Three cup holders hang in a row under a carton gripper, each by a single screw about which it could twist when a carton drags. This part lines them up. Measured from the middle holder, the others stand 200 mm to each side; every holder is 30 mm thick, with a 12.2 mm hole through it in line with the rest and an M6 set screw pointing at the hole. The rails above end 280 mm from the middle, and nothing should stick out past them. A dragged cup pushes with about 50 N, 200 mm below the holes. The gripper rides at the end of the arm, so weight counts. Two per gripper makes 600 a year.

A straight round bar does the job: it slides through all three holders from one end, and the set screws hold it. Bright bar comes to size, so the only machining is sawing.

The diameter is 12 mm, 0.2 mm under the holes. Over a holder's 30 mm that allows 0.2 / 30, or 0.4° of twist, which a cup does not notice.

Aluminium 6061-T6 keeps one rod at 0.165 kg; steel would weigh nearly three times as much at the end of the arm.

The length is 540 mm. The outer holders end 215 mm from the middle, so the rod runs 55 mm past them at each end and still stops 10 mm inside the rails' ends. It has no flats, grooves or threads: the set screws bite anywhere, so it only has to be centred to within 10 mm, which keeps both ends inside the rails' ends. It is anodised.

CAD program (CadQuery, mm):

```python
"""Tie rod."""

import cadquery as cq

TIE_D = 12
TIE_L = 540

result = cq.Workplane("XY").circle(TIE_D / 2).extrude(TIE_L / 2, both=True)
```
